- Fixed gear that a worm walks round, to place a prosthetic thumb.
- Datum: the thumb's placing axis. Angles count from the line to the worm with the thumb fully opposed.
- Worm: hardened steel, module 1, single start, right-handed, lead angle 4.8°, pitch diameter 12 mm, 22.06 mm from the datum. It moves from 0 to 25°.
- Hinge: a 9 mm boss round the axis, and a flat backing plate with M2.5 screws at 10 mm radius, at −12° and 35°. Beside the plate, 6 mm of width are free.
- Away from the opposed position the teeth hold the whole pinch: 70 N at 95 mm, or 6.65 Nm.
- The worm must not be driven backwards.
- Greased once, under a glove. 300 a year.

A steel worm wants a softer partner that runs well on little grease, so the segment is phosphor bronze. The centre distance leaves a pitch radius of 16.06 mm, which is 32 teeth on a full circle.

Only a sector is kept, from −28° to 50.5°. That is at least two teeth beyond the worm at both ends of its travel.

The pinch puts 6.65 Nm / 16.06 mm = 414 N on the teeth. If one tooth takes it all over the full 6 mm width, bending is about 190 MPa. Both screws stand on one side of the axis, 8 mm apart, and the boss does not touch the segment. So they take the 414 N, the 151 N with which the worm presses the teeth inward, and a turning moment of 3.2 Nm. That is up to 550 N on one screw, about 160 MPa in shear.

Teeth that are straight across would meet the round worm only at a point. There 442 N, square to the flank, would make about 1800 MPa, nearly three times what hard-drawn bronze with 400 MPa proof stress bears before it dents. So the teeth are hollow like a worm wheel's, cut from a plain sector of 17.06 mm outer radius by a hob of the worm's form, 14.5 mm across, fed straight in to 22.06 mm from the axis. The hob's thread is 1.61 mm thick at the pitch diameter, slightly more than the worm's, so that the worm keeps some play. Teeth first cut straight cannot be hollowed afterwards: toward both faces their gaps are already too wide for the hob to touch. Contact over the whole width brings the pressure down to about 590 MPa, which this bronze bears.

The segment is separate from its hinge, so that the hob can run right round it, and the teeth lean at the worm's 4.8°. That angle holds only while friction stays above about 0.08, which is to be tested. The inner radius of 5.3 mm clears the boss by 0.8 mm, and both threads run through.

The part in build123d (millimetres):

```python
"""Toothed segment. Screwed to its hinge, so that the hob can run round it"""

import math
from build123d import *

def sin(degrees):
    return math.sin(math.radians(degrees))


def cos(degrees):
    return math.cos(math.radians(degrees))


def polar(r, degrees, about=(0, 0)):
    return (about[0] + r * cos(degrees), about[1] + r * sin(degrees))


def pitch_radius(module, teeth, helix):
    return module * teeth / cos(helix) / 2


PIVOT_BOSS = 4.5
PRESSURE_ANGLE, BACKLASH = 20, 0.03
WORM_MODULE = 1
SEGMENT_TEETH = 32
WORM_LEAD_ANGLE = 4.8
WORM_PITCH_D = 12
HOB_OD = WORM_PITCH_D + 2.5 * WORM_MODULE
SEGMENT_WIDTH = 6
SEGMENT_SPAN = (-28, 50.5)
SEGMENT_SCREWS = [polar(10, a) for a in (-12, 35)]


def rod(d, z0, z1, at=Location(), mode=Mode.ADD):
    """A round boss along the z of a place."""
    add(Location(at) * Solid.make_cylinder(d / 2, abs(z1 - z0), Plane.XY.offset(min(z0, z1))), mode=mode)


def bore(d, z0, z1, at=Location()):
    rod(d, z0, z1, at, Mode.SUBTRACT)


def sector(r0, r1, a0, a1):
    with BuildSketch() as s:
        Circle(r1)
        Circle(r0, mode=Mode.SUBTRACT)
        Polygon((0, 0), *(polar(2 * r1, a) for a in (a0, (a0 + a1) / 2, a1)), align=None, mode=Mode.INTERSECT)
    return s.sketch


def slab(sketch, z0, z1, plane=Plane.XY, mode=Mode.ADD):
    """A sketch extruded between two heights over a plane."""
    return extrude(plane.offset(z0) * sketch, amount=z1 - z0, dir=plane.z_dir, mode=mode)


def hobbed_gap(module, teeth, lead_angle, width):
    """What a right-handed hob takes out between two teeth about z, on +x at mid width. In each slice across z the hob is a rack that rolls on the pitch circle."""
    r, lean = pitch_radius(module, teeth, lead_angle), math.tan(math.radians(PRESSURE_ANGLE))
    axis, steps, slices = r + WORM_PITCH_D / 2, [0, 1, 2, 3, 4], []

    def cut(x, z, side):
        """The point of the tooth that the rack's flank finishes at x."""
        q = math.hypot(axis - x, z)
        y = math.atan2(z, axis - x) * r / teeth + side * (math.pi / 2 * r / teeth + BACKLASH / 2 - (q - WORM_PITCH_D / 2) * lean)
        slope = z / q ** 2 * r / teeth + side * (axis - x) / q * lean
        touch = (r - x) / slope  # here the flank's normal runs through the pitch point
        return Vector(*polar(math.hypot(x, touch), math.degrees(math.atan2(touch, x) - (touch - y) / r)), z)

    for z in [width * k / 5 for k in range(-3, 4)]:
        root = axis - math.sqrt(HOB_OD ** 2 / 4 - z ** 2)
        low, high = [[cut(root + (r + module - root) * k / 4, z, side) for k in steps] for side in (-1, 1)]
        floor = Vector(*polar(root, math.degrees(math.atan2(z, axis - root)) / teeth), z)
        sink = (floor - (low[0] + high[0]) * 0.5) * (4 / 3)  # takes the rounded root down to the floor
        slices.append(Wire([Edge.make_spline(low[::-1], parameters=steps), Edge.make_bezier(low[0], low[0] + sink, high[0] + sink, high[0]),
                            Edge.make_spline(high, parameters=steps), Edge.make_line(high[-1], low[-1])]))
    return Solid.make_loft(slices)


with BuildPart() as p:
    slab(sector(PIVOT_BOSS + 0.8, pitch_radius(WORM_MODULE, SEGMENT_TEETH, WORM_LEAD_ANGLE) + WORM_MODULE, *SEGMENT_SPAN), -SEGMENT_WIDTH / 2, SEGMENT_WIDTH / 2)
    gap = hobbed_gap(WORM_MODULE, SEGMENT_TEETH, WORM_LEAD_ANGLE, SEGMENT_WIDTH)
    for k in range(-3, 5):  # a tooth stays on +x
        add(Rot(0, 0, 360 * (k + 0.5) / SEGMENT_TEETH) * gap, mode=Mode.SUBTRACT)
    for at in SEGMENT_SCREWS:
        bore(2.5, -SEGMENT_WIDTH, SEGMENT_WIDTH, Pos(*at))

result = p.part
```
